In a robot's hollow wrist, a small pinion beside the cable turns a reducer's input ring round it. The part is the wheel on that ring.

- Pinion: 24 teeth, module 0.8, 20°, hardened, 8 mm wide. Its axis is 43.2 mm from the ring's.
- Datum: the ring's face, 64 mm in diameter. The pinion spans from 1 mm inside it to 7 mm in front.
- The ring has a spigot, 52 mm across and 3 mm long, and six M2.5 threads, 6 mm deep, on a 58 mm circle.
- A tube 48 mm across passes through the middle.
- The room round the part is 72 mm in diameter, and its floor lies 10 mm in front of the face.
- Torque on the wheel is up to 1.9 N m, at up to 1300 rpm, greased, with constant reversals and little play.
- 600 a year.

The centre distance sets the teeth: 2 × 43.2 / 0.8 − 24 = 84. The wheel is 68.8 mm over its tips and clears the 72 mm room by 1.6 mm all round.

The force is 1.9 / 0.0336 = 57 N, so strength is easy and wear decides. 16MnCr5 is case-hardened to match the pinion. The case is kept to about 0.2 mm, since a tooth is only 1.2 mm thick and needs a tough core.

The wheel is 6 mm wide and runs inside the pinion's 8 mm, so small errors along the axis don't matter. With screw heads 2.5 mm high it ends 8.5 mm from the face, 1.5 short of the floor.

The 52 mm bore is ground after hardening and centres the teeth on the spigot. Six 2.9 mm holes lie on the 58 mm circle, with 1.5 mm of metal toward the bore and 2.1 toward the tooth roots. The blank is turned from tube, drilled and hobbed.

The part in build123d (millimetres):

```python
"""J6 gear. The ring's face lies on z = 50, and the wheel stands in front of it, toward lower z."""

import math
from typing import NamedTuple
from build123d import *

X, Y, Z = Vector(1, 0, 0), Vector(0, 1, 0), Vector(0, 0, 1)
PITCH = {2.5: 0.45, 3: 0.5, 4: 0.7, 5: 0.8, 6: 1, 8: 1.25, 10: 1.5, 12: 1.75, 16: 2}  # ISO coarse threads
CLEAR = {2.5: 2.9, 3: 3.4, 4: 4.5, 5: 5.5, 6: 6.6, 8: 9, 10: 11}  # ISO 273 clearance holes
STOCK = 3
LEAD = 0.5
PLAY = 0.04


def plane(at, way, across=None):
    """The plane through at that looks along way."""
    return Plane(at, x_dir=across or (Y if abs(way.X) > 0.9 else X), z_dir=way)


def polar(radius, angle):
    return radius * math.cos(math.radians(angle)), radius * math.sin(math.radians(angle))


def spots(at, way, places, across=None):
    """Places (u, v) on that plane, as points."""
    return [plane(at, way, across).from_local_coords(p) for p in places]


def ring(at, way, circle, count, start=0):
    """A bolt circle."""
    return spots(at, way, [polar(circle / 2, start + 360 * k / count) for k in range(count)])


def corners(u, v):
    return [(u, v), (-u, v), (-u, -v), (u, -v)]


class Holes(NamedTuple):
    """Drilled holes, from the points at against way. sink: (diameter, height) of a counterbore above them. point: the height of the drill's tip, in diameters."""
    way: Vector
    at: list
    d: float
    depth: float
    through: bool = True
    sink: tuple = ()
    point: float = 0.18


class Threads(NamedTuple):
    """Tapped holes. A blind one is drilled three pitches deeper."""
    way: Vector
    at: list
    d: float
    depth: float
    through: bool = False
    sink: tuple = ()
    fine: float = 0
    point: float = 0.18

    @property
    def pitch(self):
        return self.fine or PITCH[self.d]


class Seat(NamedTuple):
    """A round face or bore, with its floor at at and rise above it. cored: the cast hole in it. A fit is bored, and has a lead-in."""
    way: Vector
    at: tuple
    d: float
    rise: float
    cored: float = 0
    fit: bool = False


class Flat(NamedTuple):
    """A milled face at at; with a corner radius, a pocket."""
    way: Vector
    at: tuple
    length: float
    width: float
    rise: float = STOCK + 1
    radius: float = 0
    across: Vector = None


class Slot(NamedTuple):
    """A dowel's slot, with its floor at at and rise above it. It runs along across, toward the joint's axis, so the pilot centres and the dowel only clocks."""
    way: Vector
    at: tuple
    across: Vector
    dowel: float
    rise: float
    lead: float = LEAD

    @property
    def size(self):
        return self.dowel + 1, self.dowel + PLAY


BACKLASH = 0.05
J6_MODULE = 0.8
J6_TEETH = (24, 84)
J6_GEAR_X = (44, 50)
J6_SPIGOT = 52
J6_GEAR_CIRCLE = 58


def outline(points, inset=0.0, at=Plane.XY):
    """A closed outline through the corners (u, v, radius), which run anticlockwise, moved in by inset."""
    places, arcs = [Vector(u, v) for u, v, _ in points], []
    for k, place in enumerate(places):
        a, b = (place - places[k - 1]).normalized(), (places[(k + 1) % len(places)] - place).normalized()
        turn = math.atan2(a.cross(b).Z, a.dot(b))
        corner = place + Z.cross(a + b) * (inset / (1 + a.dot(b)))
        leg = max(points[k][2] - inset * math.copysign(1, turn), 0.5) * math.tan(abs(turn) / 2)
        arcs.append(Edge.make_tangent_arc(corner - a * leg, a, corner + b * leg))
    lines = [Edge.make_line(arc @ 1, arcs[(k + 1) % len(arcs)] @ 0) for k, arc in enumerate(arcs)]
    return at * Wire([edge for pair in zip(arcs, lines) for edge in pair])


def block(length, width, radius):
    return [(u, v, radius) for u, v in corners(length / 2, width / 2)]


def obround(length, width, at=Plane.XY):
    u, r = (length - width) / 2, width / 2
    ends = [Edge.make_three_point_arc((s * u, -s * r), (s * (u + r), 0), (s * u, s * r)) for s in (1, -1)]
    return at * Wire([ends[0], Edge.make_line(ends[0] @ 1, ends[1] @ 0), ends[1], Edge.make_line(ends[1] @ 1, ends[0] @ 0)])


def section(profile):
    """The corners (radius, z) of a turned profile given as (diameter, z) or (diameter, z, chamfer)."""
    places, out = [Vector(p[0] / 2, p[1]) for p in profile], []
    for k, place in enumerate(places):
        sides = (places[k - 1], places[(k + 1) % len(places)])
        out += [place + (side - place).normalized() * profile[k][2] for side in sides] if len(profile[k]) > 2 else [place]
    return [(round(p.X, 4), round(p.Y, 4)) for p in out]


def turned(profile, at=(0, 0, 0), way=Z):
    """That profile revolved about the line through at."""
    face = Face(Wire.make_polygon([(r, 0, z) for r, z in section(profile)]))
    return Solid.revolve(face, 360, Axis.Z).transform_shape(plane(at, way).reverse_transform)


def machine(*features):
    """Cuts the faces, seats, holes and threads out of the piece that is being built."""
    for f in features:
        if isinstance(f, Flat):
            rim = outline(block(f.length, f.width, f.radius or 0.5), at=plane(f.at, f.way, f.across))
            add(Solid.extrude(Face(rim), f.way * f.rise), mode=Mode.SUBTRACT)
        elif isinstance(f, Slot):
            (length, width), at = f.size, plane(f.at, f.way, f.across)
            levels = [(0, 0), (f.rise - f.lead, 0), (f.rise + 1, 2 * f.lead + 2)] if f.lead else [(0, 0), (f.rise + 1, 0)]
            add(Solid.make_loft([obround(length + grow, width + grow, at.offset(z)) for z, grow in levels], True), mode=Mode.SUBTRACT)
        elif isinstance(f, Seat):
            mouth = [(f.d, f.rise - LEAD), (f.d + 2 * LEAD, f.rise)] if f.fit else [(f.d, f.rise)]
            add(turned([(0, 0), (f.d, 0), *mouth, (0, f.rise)], f.at, f.way), mode=Mode.SUBTRACT)
        else:
            core = f.d - f.pitch if isinstance(f, Threads) else f.d
            floor = f.depth + (3 * f.pitch if isinstance(f, Threads) else 0)
            end = [(0, -f.depth - 1), (f.d, -f.depth - 1)] if f.through else [(0, -floor - f.point * core), (core, -floor)]
            step = [(core, -f.depth), (f.d, -f.depth)] if core < f.d and not f.through else []
            top = [(f.d, 0), (f.sink[0], 0), f.sink, (0, f.sink[1])] if f.sink else [(f.d, 1), (0, 1)]
            add([turned(end + step + top, at, f.way) for at in f.at], mode=Mode.SUBTRACT)


def flank(module, teeth, radius):
    """Half the angle that an involute tooth takes at that radius, in degrees."""
    base, involute = module * teeth / 2 * math.cos(math.radians(20)), lambda a: math.tan(a) - a
    return math.degrees((math.pi / 2 - BACKLASH) / teeth + involute(math.radians(20)) - involute(math.acos(min(base / radius, 1))))


def gear_face(module, teeth, z):
    """An involute gear of 20 degrees, with a tooth on x."""
    pitch = module * teeth / 2
    radii, edges = (pitch - 1.25 * module, pitch, pitch + module), []
    for k in range(teeth):
        rise, fall, following = [[Vector(*polar(r, 360 * n / teeth + side * flank(module, teeth, r)), z) for r in radii] for n, side in ((k, -1), (k, 1), (k + 1, -1))]
        edges += [Edge.make_three_point_arc(*rise), Edge.make_line(rise[-1], fall[-1]), Edge.make_three_point_arc(*fall[::-1]), Edge.make_line(fall[0], following[0])]
    return Face(Wire(edges))


def teeth_cut(module, teeth, low, high):
    """What the hob takes from a blank."""
    blank = Face(Wire.make_circle(module * (teeth / 2 + 2), Plane.XY.offset(low)), [gear_face(module, teeth, low).outer_wire()])
    return Solid.extrude(blank, Z * (high - low))


J6_GEAR_D, J6_PINION_D = [J6_MODULE * (teeth + 2) for teeth in J6_TEETH[::-1]]
J6_GEAR_PROFILE = [(J6_SPIGOT, J6_GEAR_X[0], 0.3), (J6_GEAR_D, J6_GEAR_X[0]), (J6_GEAR_D, J6_GEAR_X[1]), (J6_SPIGOT, J6_GEAR_X[1], 0.3)]
J6_GEAR_HOLES = Holes(Z, ring((0, 0, J6_GEAR_X[1]), Z, J6_GEAR_CIRCLE, 6), CLEAR[2.5], J6_GEAR_X[1] - J6_GEAR_X[0])

with BuildPart() as gear:
    add(turned(J6_GEAR_PROFILE))
    add(teeth_cut(J6_MODULE, J6_TEETH[1], J6_GEAR_X[0] - 1, J6_GEAR_X[1] + 1), mode=Mode.SUBTRACT)
    machine(J6_GEAR_HOLES)

result = gear.part
```
